A wheeled console carries its monitors and two hand devices on a pair of uprights. Design the upright. Heights count from the top of the foot it stands on, across its centre line.

- The foot is 54 mm wide and 76 mm high. It can be drilled through from below, 18 mm in front of and behind the centre line.
- In front, a bracket 32 mm wide carries the hand device. It is held at heights of 382, 466 and 506 mm, and its place should be adjustable.
- On the inner side, a cross rail's end plate is held at 778 and 802 mm and reaches up to 953 mm.
- The device loads the front with a moment of about 40 N m. A 20 N change of force at the hand, 0.77 m in front, should move it by less than 0.3 mm through this part's bending.
- The left and right uprights face each other.
- Dry indoor use, 40 a year.

Bending stiffness and adjustable fixing both point to an extruded section, so the column is 6063-T6 profile, sawn to 950 mm and anodised. It is 84 mm deep in the direction of the load and 50 mm wide, with 2.5 mm walls. Its second moment of area is about 680,000 mm⁴. A 20 N force at 0.77 m, acting on the 444 mm below the bracket's middle, then moves the hand by about 0.11 mm.

T-slots run along the front and one side, for standard M8 slot nuts. The bracket and rail can be set in height without drilling the column. The front corners have a 15 mm radius, against 21 mm behind, which leaves the bracket a 20 mm flat with the slot in its middle.

Two ports in the section, 18 mm each side of the middle, have the core size for M8. They are tapped 24 mm deep at both ends. The column can therefore be turned end for end, and one part serves left and right.

The model, in build123d:

```python
"""Column."""

import math
from functools import cache
from build123d import *

FOOT_H = 76
FOOT_Z = 126
FOOT_TOP = FOOT_Z + FOOT_H / 2
COLUMN_D, COLUMN_W, COLUMN_TOP = 84, 50, 1114
COLUMN_CORNERS = (15, 21)  # in front, where the bracket needs a flat beside the slot, and behind
COLUMN_PORTS = (-18, 18)
PROFILE_WALL, PORT_D, PORT_TAP = 2.5, 6.8, 24  # ports have the core size of M8
SLOT_GAP, SLOT_LIP, SLOT_W, SLOT_DEPTH = 8.2, 3, 16, 11  # T-slot 8, for standard slot nuts
SEAM_R = 0.7
COLUMN_SEAMS = (90, 125)
Z = Vector(0, 0, 1)
CUT = Mode.SUBTRACT


def polar(r, degrees):
    return r * math.cos(math.radians(degrees)), r * math.sin(math.radians(degrees))


def disc(r, at=(0, 0), mode=Mode.ADD):
    with Locations(at):
        Circle(r, mode=mode)


def patch(u0, u1, v0, v1, r=0, mode=Mode.ADD):
    with Locations(((u0 + u1) / 2, (v0 + v1) / 2)):
        RectangleRounded(abs(u1 - u0), abs(v1 - v0), r, mode=mode) if r else Rectangle(abs(u1 - u0), abs(v1 - v0), mode=mode)


def boss(d, at, way, length, mode=Mode.ADD):
    add(Solid.make_cylinder(d / 2, length, Plane(at, z_dir=way)), mode=mode)


def hole(d, at, way, depth):
    boss(d, at, way, depth, CUT)


def t_slot(at, degrees, wall=0):
    """The slot, or with a wall its housing, in a face whose normal points that way."""
    with Locations(Location(at, degrees)):
        patch(-SLOT_DEPTH - wall, -SLOT_LIP, -SLOT_W / 2 - wall, SLOT_W / 2 + wall, 1 + wall, Mode.SUBTRACT)
        patch(-SLOT_DEPTH + 2, 1, -(SLOT_W / 2 + wall if wall else SLOT_GAP / 2), SLOT_W / 2 + wall if wall else SLOT_GAP / 2, mode=Mode.SUBTRACT)


def column_outline(inset=0):
    with BuildSketch() as section:
        Rectangle(COLUMN_D - 2 * inset, COLUMN_W - 2 * inset)
        for end, r in zip((0, -1), COLUMN_CORNERS):
            fillet(section.vertices().group_by(Axis.X)[end], r - inset)
    return section.sketch


@cache
def column_section():
    slots = (((-COLUMN_D / 2, 0), 180), ((0, COLUMN_W / 2), 90))
    with BuildSketch() as room:
        add(column_outline(PROFILE_WALL))
        for at, degrees in slots:
            t_slot(at, degrees, PROFILE_WALL)
        for u in COLUMN_PORTS:
            disc(PORT_D / 2 + 3.2, (u, 0), CUT)
            patch(u - 1.5, u + 1.5, -COLUMN_W, COLUMN_W, mode=CUT)
    with BuildSketch() as section:
        add(column_outline())
        add(room.sketch, mode=CUT)
        for at, degrees in slots:
            t_slot(at, degrees)
        for u in COLUMN_PORTS:
            disc(PORT_D / 2, (u, 0), CUT)
        r = COLUMN_CORNERS[0]
        for u, v in (polar(r, a) for a in COLUMN_SEAMS):
            for side in (-1, 1):
                disc(SEAM_R, (r - COLUMN_D / 2 + u, side * (COLUMN_W / 2 - r + v)), CUT)
    return section.sketch


length = COLUMN_TOP - FOOT_TOP

with BuildPart() as piece:
    extrude(column_section(), amount=length)
    for u in COLUMN_PORTS:
        hole(8, (u, 0, 0), Z, PORT_TAP)
        hole(8, (u, 0, length), -Z, PORT_TAP)

result = piece.part
```
